In a machine that fills ice cream cups, a small turntable spins the cup under the nozzle, and this is its axle. Heights are from the lower face of its bearings. Two ball bearings, 8 x 16 x 5 mm, stand on each other from 0 to 10 mm in the arm; their inner rings are 10.6 mm across. Below them the arm has an open recess, 13 mm across and 2 mm deep. A spacer ring fills 10 to 12 mm, and a belt pulley with an 8.02 mm bore 12 to 26 mm; the pulley's M3 set screw bears on the axle at 23 mm. The plastic cup holder sits on the pulley, with a blind 8.1 mm bore up to 30.5 mm and a countersunk M4 hole in its floor above.

The axle turns at 60 rpm, carries a 0.3 kg cup and sees 0.5 N m at most. Milk and sauce drip nearby. 200 are needed a year.

One screw can hold this whole stack, if the axle has a head at the bottom and a thread at the top. The head is 10.4 mm across and 1.5 mm thick: it bears on the inner ring alone, and stays 0.5 mm inside the arm's recess.

The shank is 8 mm and ends at 30 mm, half a millimetre short of the bottom of the holder's bore. So the M4 screw draws the holder down on the pulley, and clamps pulley, spacer and both inner rings against the head. The pulley's set screw is tightened only after that, or it would keep the pulley from pressing on them. The thread is 9.5 mm deep.

Torque hardly matters: round the M4 hole, 0.5 N m gives about 5 MPa. The pulley's set screw needs no flat either: 0.5 N m is 125 N at the shank's surface, and the clamped faces share it. Tightened to 0.5 N m, the set screw presses with about 830 N, and at a friction of 0.15 its point and the bore opposite hold 250 N. Drips do, so it is 304, turned from bar and tapped. A 0.5 mm chamfer leads it into bearings, pulley and holder.

The model, in CadQuery:

```python
"""Spindle. z = 0 is the cup's base, 38 above the lower face of the bearings."""

import cadquery as cq

PITCH = {3: 0.5, 4: 0.7, 5: 0.8, 6: 1, 8: 1.25}  # metric coarse threads
DRILL_POINT = 0.3  # height of a drill's point, in diameters
LEAD_IN = 0.5

ARM_FLOOR = -28
SPINDLE_TOP = -8


def turned(profile):
    """Revolves a profile of (radius, z) about the z axis."""
    return cq.Workplane("XZ").polyline(profile).close().revolve(360, (0, 0, 0), (0, 1, 0))


def drilled(d, depth):
    """Blind holes that end in the drill's point."""
    return turned([(0, 0), (0, -depth - DRILL_POINT * d), (d / 2, -depth), (d / 2, 0)])


def tapped(d, depth):
    """Blind threads, drilled three pitches deeper."""
    thread = cq.Workplane("XY").circle(d / 2).extrude(-depth)
    return thread.union(drilled(d - PITCH[d], depth + 3 * PITCH[d]))


BEARINGS = {"688": (8, 16, 5, 10.6), "6902": (15, 28, 7, 19.2), "6002": (15, 32, 9, 20.4)}  # bore, outside, width, inner ring

head = ARM_FLOOR - 2 * BEARINGS["688"][2]
spindle = turned([(0, head - 1.5), (5.2, head - 1.5), (5.2, head), (4, head), (4, SPINDLE_TOP - LEAD_IN), (3.5, SPINDLE_TOP), (0, SPINDLE_TOP)])
spindle = spindle.cut(tapped(4, 9.5).translate((0, 0, SPINDLE_TOP)))

result = spindle
```
